When a robot's upper arm runs past its limits, a lug on it hits a rubber-like buffer, and this part holds the two buffers in place from behind. It sits on a flat machined face of the aluminium column, 262 mm across and centred on the shoulder axis; round it, the column is cut clear at the same level out to 276 mm. A reducer flange of 222 mm stands on the same face. The lug sweeps between radii of 113.5 and 136 mm. Seen from the arm's side and measured anticlockwise from straight ahead, the buffers' striking faces must stand at 167 and 313 degrees, and each buffer is 24 degrees long. The joint's peak torque of 1,900 N m arrives as about 15 kN along the arc, from either end. Buffers are replaced after a crash; this part should stay. We need 400 a year.

Taking 24 degrees off each striking face leaves an arc from 191 to 289 degrees for the part to fill. It is cut by laser from 20 mm S235 plate, with radii of 113 and 136 mm. That clears the reducer flange by 2 mm. The outer edge overhangs the column's face by 5 mm, which does no harm: the screws and pins stand on a radius of 122 mm, and even the screw heads reach only 128.5 mm, inside the face's 131 mm. Each end is a flat of 23 x 20 mm, so 15 kN presses on it with 33 MPa, which mild steel takes without a mark.

Four M8 screws hold it down through 9 mm holes. At about 17 kN each and a friction of 0.15 they hold only some 10 kN, less than the blow. So two 8 mm holes are reamed for locating pins, which take the rest and keep the ends at their angles. The strip is symmetric about its middle, since both ends see the same load.

The model, in CadQuery:

```python
"""Shoulder strip."""

import math
import cadquery as cq

INNER, OUTER = 113, 136
START, END = 191, 289
THICK = 20
CIRCLE = 122
SCREWS = (197, 226, 254, 283)
DOWELS = (211, 269)


def polar(radius, angle):
    return radius * math.cos(math.radians(angle)), radius * math.sin(math.radians(angle))


def segment(inner, outer, first, last, thick):
    """A piece of a ring."""
    middle = (first + last) / 2
    return (
        cq.Workplane("XY")
        .moveTo(*polar(inner, first))
        .lineTo(*polar(outer, first))
        .threePointArc(polar(outer, middle), polar(outer, last))
        .lineTo(*polar(inner, last))
        .threePointArc(polar(inner, middle), polar(inner, first))
        .close()
        .extrude(thick)
    )


result = (
    segment(INNER, OUTER, START, END, THICK)
    .faces(">Z")
    .workplane(origin=(0, 0, THICK))
    .pushPoints([polar(CIRCLE, a) for a in SCREWS])
    .hole(9)
    .faces(">Z")
    .workplane(origin=(0, 0, THICK))
    .pushPoints([polar(CIRCLE, a) for a in DOWELS])
    .hole(8)
)
```
